Design the upper hull of a pool robot; owners must see through it that the filter is seated. Datum: centre, floor level.

- Tub: rim z 65.5; tongue to z 69.5, half axes 142.1 × 162.4, flats ±132.5.
- Latches at both sides pull down at z 76, out to x ±139, y ±22; a sprung barb catches near x ±130.
- Hold the filter frame (half axes 134 × 152, flats ±123.5) at z 76.7 and the wider tray under it (140.5 × 160.8, flats ±130.8) at z 67.5.
- Pumps at (0, ±30): impellers 46 mm across, z 113 to 119.
- Pod (0.93 kg): lid top z 91, 3.5 mm screws at (±58.5, -23.5), (±50, 68.4).
- Above: cap skirt, half axes 97 × 139.5, foot z 97, screws at (±68, ±52); duct on z 110, screws at (±29, ±62), vanes at x ±3.1, ±9.3, y ±74; floats 40 × 92 at x ±55.

A 70 N lift passes from cap to latches; a choked filter pushes up with 145 N. Air must escape. Sun, chlorine, parcel drops. 50,000 yearly.

Clear polycarbonate gives the view and stands knocks; it must be a UV-stabilised grade, as the plain one yellows and turns brittle in the sun. With so many ribs and bosses on both faces, the dome is injection moulded in a polished tool, with a general wall of 2.4 mm.

The rim drops over the tub's tongue with about 0.3 mm to spare. At each side a shelf at z 76 takes the latch's pull, and a bead 1.4 mm high gives its barb something to snap over.

The deck at z 110 carries everything else. Two shrouds rise to z 125 and leave 0.8 mm round the impellers. Posts reach down to the pod's lid. A slotted comb at each outlet holds the vane tips, so a finger can't spread them.

Sixteen ribs and two crossed posts hold the filter frame, and twelve feet hold the tray, so the upward push is shared all round. A gutter at z 97 takes the cap's skirt and leaves 0.4 mm a side at the skirt's foot. Mouldings 279 mm long vary by about 0.1%, or 0.14 mm a side for each part and 0.28 mm for the two, so with a gap of only 0.1 mm some caps would bind. Small vents let air out, and two 2 mm holes drain the gutter.

CAD program (FreeCAD, mm):

```python
"""Dome."""

import math
import FreeCAD as App
import Part
from FreeCAD import Vector

WALL = 2.4
PILOT = 2.3
BOSS = 6.4
BIG_PILOT, BIG_CLEAR, BIG_BOSS = 2.8, 3.9, 7.6  # for 3.5 thread-forming screws
RIM = 65.5
TONGUE_TOP = 69.5
FULL = 2.1  # fullness of the plan; 2 is an ellipse
SHELF_Z, SHELF_X, SHELF_HALF, BEAD, BEAD_X = 76.0, 139.2, 23.0, 1.4, 129.3  # the catch on the dome
TONGUE_HALF = 9.0
DOME = ((RIM, 144.8, 165.1, FULL), (73, 144.6, 164.8, FULL), (81, 143.4, 162.6, 2.08), (89, 140.8, 158.2, 2.08), (95, 138, 152.2, 2.12), (100, 135, 144.2, 2.19),
        (105, 131.5, 134.4, 2.28), (110, 125.5, 122.6, 2.37), (114, 118, 110, 2.44), (118, 106, 92, 2.5), (122, 90, 68, 2.55))
BAND = ((RIM, 145.4, 165.7, FULL), (72.0, 145.25, 165.5, FULL))
DOME_SIDE = ((135.2, RIM), (134.7, 75.5), (118.0, 90.0), (110.0, 125))  # x, z: flat, slope and scoop
SHOULDER, SHOULDER_HALF = ((135.2, RIM), (134.2, 86.0), (112.0, 108.0), (106.0, 125)), (67.0, 46.0)  # behind the latch; its half length at the rim and on top
POCKET_X, POCKET_HALF = 126.5, (19.0, 27.0)
CAP_PLAN = (97.0, 139.5, 2.45)
SKIRT_GAP = 0.4  # a side, between the cap's skirt and the gutter's outer wall; the two mouldings may vary by 0.28
GUTTER, DECK = 97.0, 110.0
FLOOD_HALF = 25.0
FLOOD_GAP = 1.1
WEEP_X, WEEP_D = 91.0, 2.0  # for the last of the water in the gutter
FLOAT_X = 55.0
FLOAT_PEGS = (-28.0, 28.0)
FLOAT_PEG = (4.0, 8.0)
PLATEAU = ((GUTTER - 3, 88.0, 128.0, 2.35), (DECK, 82.0, 116.0, 2.35))
SIDE_RIB = (DOME_SIDE[0][0], 47, 0)  # behind each end of a latch; it holds down both the filter frame and the tray
DOME_RIBS = ((38.3, 160.3, 79, 17), (81, 140.3, 55, 17), (114.5, 105.5, 40, 17), (*SIDE_RIB, 17))  # x, y at the rim, direction, reach
STOP_RIBS = ((56.5, 153.8, 69, 9), (126.5, 85, 29, 9), (*SIDE_RIB, 9))
FRAME_POST, FRAME_POST_W = (0, 104.0), 7.0  # under the deck, behind each end notch of the filter frame
CAP_POSTS = tuple((x, y) for x in (-68, 68) for y in (-52, 52))
TRAY_TOP = 67.5
FRAME_TOP = 76.5
FRAME_STOP = FRAME_TOP + 0.2
POD_WALL = 3.0
LID_Z = 88.0
LID_TOP = LID_Z + POD_WALL
HANGERS = tuple((s * x, y) for s in (-1, 1) for x, y in ((58.5, -23.5), (50, 68.4)))
RIB_T = 1.8
PUMP_Y = 30.0
PUMPS = ((0, -PUMP_Y), (0, PUMP_Y))
SHROUD_R, SHROUD_TOP, SPRUE_POST = 23.7, 125.0, (0, 56.4)
VANES, VANE_Y = (3.1, 9.3), (-80.0, -68.0)  # four vanes straighten each jet; their slots of 5 at most keep a child's finger from the impeller
DUCT_SCREWS = tuple((x, y) for x in (-29, 29) for y in (-62, 62))

ORIGIN, X_AXIS, Z_AXIS = Vector(0, 0, 0), Vector(1, 0, 0), Vector(0, 0, 1)


def oval(z, a, b, n):
    """A closed curve at height z: an ellipse, or a fuller one."""
    turns = [math.radians(15 * k + 7.5) for k in range(24)]
    reach = [(abs(math.cos(t)) ** n + abs(math.sin(t)) ** n) ** (-1 / n) for t in turns]
    points = [Vector(a * r * math.cos(t), b * r * math.sin(t), z) for t, r in zip(turns, reach)]
    curve = Part.BSplineCurve()
    curve.interpolate(Points=points, PeriodicFlag=True, Parameters=[float(k) for k in range(25)])
    return Part.Wire([curve.toShape()])


def inset_rows(rows, wall):
    """The rows of the surface that lies one wall further in."""
    out = []
    for k, (z, a, b, n) in enumerate(rows):
        low, high = rows[max(k - 1, 0)], rows[min(k + 1, len(rows) - 1)]
        lean = [(low[i] - high[i]) / (high[0] - low[0]) for i in (1, 2)]
        drop = wall * math.sin(math.atan(sum(lean) / 2))
        out.append((z - drop, *(v + s * drop - wall * math.hypot(1, s) for v, s in zip((a, b), lean)), n))
    return out


def skin(rows):
    return Part.makeLoft([oval(*row) for row in rows], True, len(rows) == 2, False, 8)


def polygon(points):
    return Part.makePolygon([*points, points[0]])


def across(points, y0, y1):
    """An (x, z) outline drawn out along y."""
    return Part.Face(polygon([Vector(x, y0, z) for x, z in points])).extrude(Vector(0, y1 - y0, 0))


def along(points, x0, x1):
    """A (y, z) outline drawn out along x."""
    return Part.Face(polygon([Vector(x0, y, z) for y, z in points])).extrude(Vector(x1 - x0, 0, 0))


def mirrored(points):
    return [*points, *((-x, v) for x, v in reversed(points) if x)]


def prism(outline, z0, z1, draft=1.0):
    """A convex, counterclockwise outline in XY, stood from z0 to z1; it narrows on the way by the draft."""
    inset = abs(z1 - z0) * math.tan(math.radians(draft))
    start = [Vector(x, y, z0) for x, y in outline]
    end = []
    for k, corner in enumerate(start):
        u = (corner - start[k - 1]).normalize()
        v = (start[(k + 1) % len(start)] - corner).normalize()
        end.append(corner + (v - u) * (inset / u.cross(v).z) + Vector(0, 0, z1 - z0))
    return Part.makeLoft([polygon(start), polygon(end)], True, True)


def block(xs, ys, z0, z1, draft=0.0):
    (x0, x1), (y0, y1) = xs, ys
    return prism([(x0, y0), (x1, y0), (x1, y1), (x0, y1)], z0, z1, draft)


def post(at, d, z0, z1, draft=0.0):
    """A round post or hole, d across at z0; it narrows toward z1 by the draft."""
    base, axis = Vector(*at, z0), Vector(0, 0, math.copysign(1, z1 - z0))
    high = abs(z1 - z0)
    if draft:
        return Part.makeCone(d / 2, d / 2 - high * math.tan(math.radians(draft)), high, base, axis)
    return Part.makeCylinder(d / 2, high, base, axis)


def pilot(at, z0, z1, d=PILOT):
    """A screw's pilot hole from its mouth at z0, with a lead-in."""
    return post(at, d + 0.08, z0, z1, 0.55).fuse(post(at, d + 0.8, z0, z0 + math.copysign(0.5, z1 - z0), 45))


def both(*shapes):
    """The shapes, and the same half a turn round."""
    return [*shapes, *(s.rotated(ORIGIN, Z_AXIS, 180) for s in shapes)]


def sides(*shapes):
    """The shapes, and their mirror images across the robot."""
    return [*shapes, *(s.mirror(ORIGIN, X_AXIS) for s in shapes)]


def dome_sides(profile, inset):
    """What a side profile of flat, slope and scoop leaves of the dome."""
    (x0, z0), (x1, z1), (x2, z2), (x3, z3) = [(x - inset, z - inset * (0.5, 0.8)[k - 1] if 0 < k < 3 else z) for k, (x, z) in enumerate(profile)]
    solid = across(mirrored([(x0 + (x0 - x1) * 10 / (z1 - z0), z0 - 10), (x1, z1), (x2, z2), (x3, z3)]), -200, 200)
    for z, r in ((z1, 3.5 - inset), (z2, 6 + inset)):
        solid = solid.makeFillet(r, [e for e in solid.Edges if all(abs(v.Z - z) < 0.1 for v in e.Vertexes)])
    return solid


def dome_bounds(inset):
    """The scooped sides, with the shoulders that stand on them."""
    low, high = SHOULDER_HALF
    ends = along(mirrored([(low - 1.2 * inset, RIM + 5), (high - 1.2 * inset, 110)]), -150, 150)
    return dome_sides(DOME_SIDE, inset).fuse(dome_sides(SHOULDER, inset).common(ends))


def finger_pocket(grow):
    near, far = POCKET_HALF
    outline = [(POCKET_X - grow, -near - grow / 2), (POCKET_X + 12, -far - 4 - grow * 1.5), (POCKET_X + 12, far + 4 + grow * 1.5), (POCKET_X - grow, near + grow / 2)]
    return prism(outline, 97, SHELF_Z - grow, 0.8)


def cap_plan(grow, z0, z1, lean):
    """The cap's outline as a solid; it widens by lean from z0 to z1."""
    a, b, n = CAP_PLAN
    return skin([(z0, a + grow, b + grow, n), (z1, a + grow + lean, b + grow + lean, n)])


def dome_body(inset=0.0):
    """The dome as a solid; with an inset, the room under it."""
    rows = inset_rows(DOME, inset)
    if inset:
        rows[0] = (RIM - 1, *rows[0][1:])
    body = skin(rows)
    if not inset:
        body = body.fuse(skin(BAND)).removeSplitter()
    body = body.common(dome_bounds(inset))
    body = body.cut(both(finger_pocket(inset)))
    (z0, a0, b0, n), (z1, a1, b1, _) = PLATEAU
    plateau = skin([(z0 - inset, a0 - inset / 2, b0 - inset / 2, n), (z1 - inset, a1 - inset / 2, b1 - inset / 2, n)])
    return body.cut(cap_plan(SKIRT_GAP + inset, GUTTER - inset, 130, 0.4).cut(plateau))


def dome_rib(x, y, turn, reach, tall):
    """A rib square to the rim. A tall one holds the filter frame down, a short one the tray."""
    over = TONGUE_TOP + 0.5
    inner = [(-reach - 0.8, 112), (-reach, FRAME_STOP), (-10, FRAME_STOP), (-9, over)] if tall else [(-reach - 0.8, 112), (-reach, TRAY_TOP), (-6.2, TRAY_TOP), (-6, over)]
    rib = across([*inner, (3, over), (3, 112)], -2, 2)
    rib = rib.common(along(mirrored([(0.5, 60), (1.0, 113)]), -30, 10))
    return rib.rotated(ORIGIN, Z_AXIS, turn).translated(Vector(x, y, 0))


def frame_post():
    """Two crossed ribs that hold the filter frame down where it turns away from the rim"""
    arm = block((-FRAME_POST_W / 2, FRAME_POST_W / 2), (-RIB_T / 2, RIB_T / 2), DECK - WALL + 0.5, FRAME_STOP, 0.6)
    return arm.fuse(arm.rotated(ORIGIN, Z_AXIS, 90)).removeSplitter().translated(Vector(*FRAME_POST, 0))


def catch_shelf():
    """The shelf and bead that the latch's tongue snaps over."""
    shelf = block((133.4, SHELF_X), (-SHELF_HALF, SHELF_HALF), RIM, SHELF_Z, 0.8)
    bead = across([(BEAD_X - 0.2, SHELF_Z - 0.5), (BEAD_X + 0.6, SHELF_Z + BEAD), (BEAD_X + 1.2, SHELF_Z + BEAD), (BEAD_X + 4.4, SHELF_Z - 0.5)], -TONGUE_HALF - 1, TONGUE_HALF + 1)
    return shelf.fuse(bead).cut(shelf_pockets())


def shelf_pockets():
    return [block((135.3, SHELF_X + 2), ys, RIM - 1, SHELF_Z - WALL, 1) for ys in ((2 - SHELF_HALF, -1), (1, SHELF_HALF - 2))]


def shroud_bores():
    return [post(at, 2 * SHROUD_R + 0.4, DECK - WALL - 1, SHROUD_TOP + 1, 0.6) for at in PUMPS]


def side_vent():
    """Behind the cap's skirt: a flute in the gutter's wall, and a window into it from the top of the dome's room."""
    x = CAP_PLAN[0] + SKIRT_GAP
    return block((x - 1, x + 1.1), (-2.2, 2.2), 125, GUTTER + 1, 0.6), block((x + 0.5, x + 4), (-1.2, 1.2), GUTTER - 3, 116, 0.6)


def flood_way():
    """A strip along the end of the cap's skirt, from the gutter's floor up."""
    strip = cap_plan(FLOOD_GAP, GUTTER, DECK, 0.15).cut(cap_plan(-1, GUTTER - 1, DECK + 1, -0.2))
    return strip.common(block((-FLOOD_HALF, FLOOD_HALF), (-160, -100), DECK + 1, GUTTER - 1, 1))


def vane_comb():
    """It holds the vanes' tips, so that a finger can't spread them"""
    y, half = sum(VANE_Y) / 2, VANES[-1] + 3
    slots = [block((x - 0.85, x + 0.85), VANE_Y, DECK + 3, DECK, 1) for x in VANES]
    return block((-half, half), (y - 0.9, y + 0.9), DECK - 0.5, DECK + 3, 1).cut(sides(*slots))


under = DECK - WALL
dome = dome_body()
dome = dome.fuse(both(catch_shelf())).removeSplitter()
dome = dome.cut(dome_body(WALL))

ribs = [dome_rib(*rib, True) for rib in DOME_RIBS] + [dome_rib(*rib, False) for rib in STOP_RIBS]
rib_room = dome_body(WALL / 2)
dome = dome.fuse(both(*sides(*[rib.common(rib_room) for rib in ribs]))).removeSplitter()

dome = dome.fuse([*(post(at, 2 * SHROUD_R + 4.4, DECK - 0.5, SHROUD_TOP, 0.6) for at in PUMPS), post(SPRUE_POST, 4.6, DECK - 0.5, SHROUD_TOP, 0.6)])
dome = dome.fuse([post(at, BIG_BOSS + 0.4, under + 0.5, LID_TOP, 0.8) for at in HANGERS])
dome = dome.fuse([post(at, BOSS, under + 0.5, DECK - 9, 1) for at in DUCT_SCREWS])
dome = dome.fuse(both(frame_post()))
dome = dome.fuse(both(vane_comb(), *[post((FLOAT_X, y), FLOAT_PEG[0], DECK - 0.5, DECK + FLOAT_PEG[1], 1) for y in FLOAT_PEGS]))
dome = dome.removeSplitter()

pilots = [*(pilot(at, LID_TOP, under, BIG_PILOT + 0.1) for at in HANGERS), *(pilot(at, DECK, DECK - 9, PILOT + 0.05) for at in DUCT_SCREWS)]
holes = [*(post(at, BIG_CLEAR, under - 1, DECK + 1) for at in CAP_POSTS), *both(post((WEEP_X, 0), WEEP_D, GUTTER - WALL - 0.5, GUTTER + 0.5))]
dome = dome.cut([*shroud_bores(), *pilots, *holes, *both(*side_vent(), flood_way())])

result = dome.removeSplitter()
Part.show(result)
```
